Under each end of a glass-topped desk, a rail ties the front leg to the rear leg so that the frame doesn't fold when somebody shoves it.

- The leg faces are 412 mm apart and 18 mm wide. Bolts and dowels stand on the middle line of the face, 9 mm from its edges.
- The rail's top edge is level with the leg tops; heights are measured down from there.
- Each leg carries two bolts, at 30 and 64 mm, whose heads are caught 34 mm from the leg face. They need an 8 mm passage.
- Each leg has a hole for an 8 x 30 mm dowel at 47 mm; 10 mm of the dowel enters the leg.
- The bolts are caught by standard cams, 15 mm across and 11.5 mm high, turned from the inside of the desk. An 18 mm cap covers each.
- Estimated pull: 500 N on a bolt.
- The works machines and paints sheet material but can't band edges.
- Two per desk, 40,000 a year.

A plain board does this job: 412 x 80 x 15 mm, routed from MDF, sealed and painted, because MDF needs no edge band. The cam sets the thickness. Its pocket is 12 mm deep and leaves a 3 mm floor, and 15 mm sits on the 18 mm leg face with 1.5 mm to spare on each side.

The depth of 80 mm leaves 8.4 mm of wood below the lower pocket. Pockets are bored 15.2 mm across, so that a cam still drops in after painting. All four are on the inner face and can be bored in one setting.

The dowel holes are 7.9 mm across and 21 mm deep, so the dowel grips the rail and has 1 mm spare at the bottom. The dowel lies midway between the bolts, so the rail also goes on upside down, but then sits 14 mm below the leg tops; the instructions must warn of it. Both ends are alike, so one part fits either end of the desk. The long edges are rounded to 1 mm.

The model, in CadQuery:

```python
"""Upper rail, lying on its outer face: the inner face is at z = 0, the top edge is at y = 0 and heights run down along -Y."""

import cadquery as cq

SPAN_Y = 412
BOARD_T = 15
EASE = 1  # radius on the long edges
UPPER_H = 80
UPPER_ROWS = (30, 64), 47
CAM_D = 15
CAM_REACH = 34
POCKET_D, POCKET_DEPTH = CAM_D + 0.2, 12  # sealer and paint close the pocket to 15
PASSAGE_D = 8
PASSAGE_L = 30
DOWEL_D, DOWEL_L, DOWEL_OUT = 8, 30, 10
GRIP = 0.1
HOLE_SPARE = 1  # at the bottom of a blind hole

(bolts, dowel), half = UPPER_ROWS, SPAN_Y / 2

panel = (
    cq.Workplane("XY", origin=(0, -UPPER_H, -BOARD_T))
    .box(SPAN_Y, UPPER_H, BOARD_T, centered=(True, False, False))
    .edges("|X")
    .fillet(EASE)
)

for end in (-1, 1):
    pockets = (
        cq.Workplane("XY")
        .pushPoints([(end * (half - CAM_REACH), -row) for row in bolts])
        .circle(POCKET_D / 2)
        .extrude(-POCKET_DEPTH)
    )
    end_plane = cq.Workplane("YZ", origin=(end * half, 0, -BOARD_T / 2))
    passages = (
        end_plane.pushPoints([(-row, 0) for row in bolts])
        .circle(PASSAGE_D / 2)
        .extrude(-end * PASSAGE_L, combine=False)
    )
    dowel_hole = (
        end_plane.center(-dowel, 0)
        .circle((DOWEL_D - GRIP) / 2)
        .extrude(-end * (DOWEL_L - DOWEL_OUT + HOLE_SPARE), combine=False)
    )
    panel = panel.cut(pockets).cut(passages).cut(dowel_hole)

result = panel
```
